A robot's turret must be stopped just past 170° either way by a fixed pin that can be replaced after a crash; 250 a year. Heights count from a seat on the underside of the base's deck, and radii from the turret's axis: three M6 threads lie at 65 mm radius, at 0° and ±26°; a reducer body of 57.5 mm radius hangs inside them; the pin rises through a slot from 71.5 to 81.7 mm radius; and the turret's lug, 10 mm wide, sweeps from 72 mm radius outward between 38 and 50 mm height, where the turret's floor begins. The slot is 24° long between the centres of its round ends, and the foot must close it with sealant, on a seat that is faced to a circle of 65 mm radius about a point 19.5 mm from the axis toward the middle thread. The drive's 137 N·m peak must leave no set, while a full-speed overrun may bend the pin but not break it.

The flat faces of lug and pin meet at a slight angle and touch at the pin's inner edge. At 72 mm radius, 137 N·m pushes with 1.9 kN. The lug touches the pin from 38 mm up to its top at 49 mm, so the lever down to the end of the root radius is about 40 mm. A section 12 mm wide along the push and 9 mm deep has 9 × 12²/6 = 216 mm³, which gives about 350 N/mm². Heat-treated 42CrMo4 stays elastic at that stress, and it is tough enough to bend in an overrun.

Pin and foot are milled from one piece, so no joint sits at the most loaded place, and 3 mm radii ease the root. The foot is 12 mm thick and 72 mm long to take the three screws. Its inner edge is an arc of 58.5 mm radius, 1 mm clear of the reducer.

The part in build123d (millimetres):

```python
"""Axis 1 stop pin. About axis 1; z = 0 is the foot's upper face."""

import math
from typing import NamedTuple
from build123d import *

DOWN = (0, 0, -1)
PITCH = {3: 0.5, 4: 0.7, 5: 0.8, 6: 1, 8: 1, 16: 1.5, 20: 1.5}  # M8 to M20 are the fine threads of fittings
CLEAR = {3: 3.4, 4: 4.5, 5: 5.5, 6: 6.6, 8: 9}
DRILL_POINT = 140
REAMED = 0.2


class Cut(NamedTuple):
    """Holes of one size: their mouths, the way out, and "bore", "seat" (a fit), "drill", "ream" or "tap"."""
    kind: str
    at: list
    way: tuple
    d: float
    depth: float
    lead: float = 0
    above: float = 0  # metal that stands over the mouth
    runout: float = 3  # pitches that a tap drill goes beyond the thread


def facing(at, way, turn=0):
    """The place whose z points along way."""
    return Plane(at, x_dir=(0, 1, 0) if way[0] else (1, 0, 0), z_dir=way).location * Rot(0, 0, turn)


def turned(profile):
    """The solid of a closed (diameter, z) profile about z."""
    return Solid.revolve(Face(Wire.make_polygon([(d / 2, 0, z) for d, z in profile])), 360, Axis.Z)


def core_depth(cut):
    """A tap drill goes a few pitches beyond the thread."""
    return cut.depth + cut.runout * PITCH[cut.d]


def machine(*cuts):
    """Takes these holes out of the part that is being built."""
    for cut in cuts:
        d, depth, mouth = cut.d, cut.depth, cut.d + 2 * cut.lead
        profile = [(0, cut.above)] + [(mouth, cut.above)] * bool(cut.above) + [(mouth, 0)] + [(d, -cut.lead)] * bool(cut.lead) + [(d, -depth)]
        if cut.kind == "tap":
            d, depth = d - PITCH[cut.d], core_depth(cut)
        if cut.kind == "ream":
            d, depth = round(d - REAMED, 1), depth + 1
        profile += [(d, -cut.depth), (d, -depth)] * (d < cut.d)
        point = d / 2 / math.tan(math.radians(DRILL_POINT / 2)) if cut.kind in ("drill", "tap", "ream") else 0
        tool = turned(profile + [(0, -depth - point)])
        add([facing(at, cut.way) * tool for at in cut.at], mode=Mode.SUBTRACT)


def polar(r, angle):
    return r * math.cos(math.radians(angle)), r * math.sin(math.radians(angle))


class Reducer(NamedTuple):
    """A strain wave unit. Its flange seats on z = 0, its body lies below and its output looks up."""
    flange: float
    thick: float
    pcd: float
    count: int
    screw: int
    body: float
    depth: float
    out_z: float
    out_d: float
    out_pcd: float
    out_count: int
    out_screw: int
    shaft: float  # the input shaft inside the unit
    bore: float = 0


REDUCER_1 = Reducer(142, 10, 132, 12, 5, 115, 32.5, 23, 97, 62, 12, 5, 40, 29)  # size 32: the arm at peak torque and full swing tilts its bearing with 330 N m
STOP_INNER, STOP_OUTER, STOP_WIDE, STOP_ROOT, STOP_TOP = 72, 81, 12, 3, 209
STOP_SEAT_Z, STOP_FOOT, STOP_HALF = 160, 12, 36  # the foot's upper face, over the base's mounting face as STOP_TOP is; the foot's thickness and half length
STOP_SEAT_D, STOP_SEAT_X = 130, 19.5  # the circle that the foot's seat is faced to, so that the sealant has a land all round the slot
STOP_SCREWS = [polar(65, a) for a in (-26, 0, 26)]
STOP_HOLES = Cut("drill", [(x, y, -STOP_FOOT) for x, y in STOP_SCREWS], DOWN, CLEAR[6], STOP_FOOT + 0.5)
STOP_FOOT_RADII = (REDUCER_1.body / 2 + 1, STOP_SEAT_D / 2 - 0.5)

with BuildPart() as pin:
    with BuildSketch():
        with Locations((STOP_SEAT_X, 0)):
            Circle(STOP_FOOT_RADII[1])
        Rectangle(2 * STOP_SEAT_D, 2 * STOP_HALF, mode=Mode.INTERSECT)
        Circle(STOP_FOOT_RADII[0], mode=Mode.SUBTRACT)
    extrude(amount=-STOP_FOOT)
    with BuildSketch(Plane.YZ.offset(STOP_INNER)):
        Rectangle(STOP_WIDE, STOP_TOP - STOP_SEAT_Z, align=(Align.CENTER, Align.MIN))
        Rectangle(STOP_WIDE + 2 * STOP_ROOT, STOP_ROOT, align=(Align.CENTER, Align.MIN))
        with Locations(*[(i * (STOP_WIDE / 2 + STOP_ROOT), STOP_ROOT) for i in (1, -1)]):
            Circle(STOP_ROOT, mode=Mode.SUBTRACT)
    extrude(amount=STOP_OUTER - STOP_INNER)
    machine(STOP_HOLES)

result = pin.part
```
